Please design a bumper for the arm tips of a small quadcopter, 2,000 a year. It takes knocks and landings, and goes on by hand. It has to stay on by itself until the motor is fitted.

Datum: motor axis, x outward, z = 0 at the arm's underside. The arm is 3 mm thick. Its rounded nose ends at x = 10.1. It is 11.4 mm wide at x = 3, necks to 10.6 mm near x = 0.7, and widens to 12.8 mm at x = −3.6. The motor, up to 16 mm across, sits on the arm's upper face and must seat there squarely. Its four M2 screws come from below on a 9 mm circle, at 45° to x, and its shaft clip needs a 4 mm hole. The craft stands on other parts at z = −3.5. Our printer can't run soft filament.

It has to stretch on, cling and cushion, so it is TPU, and with no soft printing it is moulded.

A 1.8 mm floor lies under the motor pad, 1.7 mm clear of the ground plane. The motor screws pass through it in 2.3 mm holes and finally clamp it. Heads more than 1.7 mm high would touch the ground first. A wall about 1.2 mm thick at the nose wraps the tip and stops 0.1 mm below the arm's upper face, so the motor seats on the arm and not on rubber.

Two features hold the guard before that. The wall's ends close in behind the nose, where the arm necks. A lip over the tip leaves 2.8 mm for the 3 mm arm, so it pinches. The lip starts 8.1 mm from the axis, just outside a 16 mm motor. The room under it needs one slide in the mould, drawn toward the heel. How firmly the guard clings is to be tested.

The part in build123d (millimetres):

```python
"""Arm guard. About the motor axis, with the floor's underside at z = 0. The motor screws pass through the floor, and its middle hole clears the shaft."""

from build123d import *

ARM_T = 3
SOFT_HOLE_D = 2.3  # screw holes in the moulded pieces
MOTOR_CIRCLE_D = 9  # motor face: 4 x M2 on a 9 mm circle, for sizes 1103 to 1204
SHAFT_HOLE_D = 4.1
MOTOR_PAD_HALF = [(13.5, 0, 3.5), (3.5, 5.9, 2.5), (0.6, 5.1, 4), (-4.1, 6.7, 2.6)]
GUARD_FLOOR_T, GUARD_WALL_T, GUARD_FLOOR_RIM = 1.8, 1.3, 0.3
GUARD_FLOOR_HALF = [(13.2, 0, 3.6), (3.5, 6.1, 2.5), (0.6, 5.4, 4), (-6.2, 7.5, 2.6)]
GUARD_PINCH = 0.2  # as moulded, the lip stands this much closer than the arm is thick
GUARD_INSIDE_HALF = [*MOTOR_PAD_HALF[:2], (0.6, 4.5, 4), (-4, 4.5, 1)]  # the wall's ends stand 0.2 closer than the shoulders
GUARD_WALL_X, GUARD_LIP_X = 2.3, 8.1  # where wall and lip begin
SEAT_CLEAR = 0.1  # the wall ends below the motor's seat, and the lip outside a motor of 16 across
GUARD_WALL_H = GUARD_FLOOR_T + ARM_T - SEAT_CLEAR
GUARD_LIP_Z, GUARD_LIP_T = GUARD_FLOOR_T + ARM_T - GUARD_PINCH, 1.2
LIP_LEAD_H, LIP_LEAD_L = 0.4, 0.5
WALL_END_R, WALL_EDGE_R, LIP_CORNER_R, LIP_EDGE_R = 0.5, 0.3, 0.5, 0.4


def outline(corners):
    """A face bounded by straight lines with a radius at each corner."""
    with BuildSketch() as sketch:
        with BuildLine():
            FilletPolyline(*[(x, y) for x, y, _ in corners], radius=[r for _, _, r in corners], close=True)
        make_face()
    return sketch.sketch


def flipped(corners):
    """The same corners on the other side of the middle line."""
    return [(x, -y, r) for x, y, r in reversed(corners)]


def whole(half):
    """A symmetric outline from its half; a point on the middle line with no radius is no corner."""
    corners = [c for c in half if c[1] or c[2]]
    return corners + flipped([c for c in corners if c[1]])


def cut_off(face, x, radius):
    """What lies of a face outward of x, with the cut's corners rounded."""
    with BuildSketch() as sketch:
        add(face)
        split(bisect_by=Plane.YZ.offset(x))
        fillet(sketch.vertices().group_by(Axis.X)[0], radius)
    return sketch.sketch


def guard_pocket():
    """The room for the arm's tip, with a lead-in under the lip."""
    inside = outline(whole(GUARD_INSIDE_HALF))
    box, mouth_z = inside.bounding_box(), GUARD_LIP_Z + LIP_LEAD_H
    with BuildPart() as pocket:
        with BuildSketch(Plane.XZ):
            Polygon((box.min.X, GUARD_FLOOR_T), (box.max.X + GUARD_WALL_T, GUARD_FLOOR_T), (box.max.X + GUARD_WALL_T, GUARD_LIP_Z),
                    (GUARD_LIP_X + LIP_LEAD_L, GUARD_LIP_Z), (GUARD_LIP_X, mouth_z), (box.min.X, mouth_z), align=None)
        extrude(amount=box.size.Y, both=True)
        extrude(inside, amount=GUARD_LIP_Z + GUARD_LIP_T, dir=(0, 0, 1), mode=Mode.INTERSECT)
    return pocket.part


pad, inside = outline(whole(GUARD_FLOOR_HALF)), outline(whole(GUARD_INSIDE_HALF))
floor, outside = offset(pad, GUARD_FLOOR_RIM), offset(pad, GUARD_WALL_T)
wall, nose = cut_off(outside - inside, GUARD_WALL_X, WALL_END_R), cut_off(outside, GUARD_LIP_X, LIP_CORNER_R)
with BuildPart() as guard:
    extrude(wall, amount=GUARD_WALL_H, dir=(0, 0, 1))
    fillet(guard.edges().group_by(Axis.Z)[-1], WALL_EDGE_R)
    extrude(nose, amount=GUARD_LIP_Z + GUARD_LIP_T, dir=(0, 0, 1))
    fillet(guard.edges().group_by(Axis.Z)[-1], LIP_EDGE_R)
    extrude(floor, amount=GUARD_FLOOR_T, dir=(0, 0, 1))
    add(guard_pocket(), mode=Mode.SUBTRACT)
    with BuildSketch():
        Circle(SHAFT_HOLE_D / 2)
        with PolarLocations(MOTOR_CIRCLE_D / 2, 4, start_angle=45):
            Circle(SOFT_HOLE_D / 2)
    extrude(amount=GUARD_FLOOR_T, mode=Mode.SUBTRACT)

result = guard.part
```
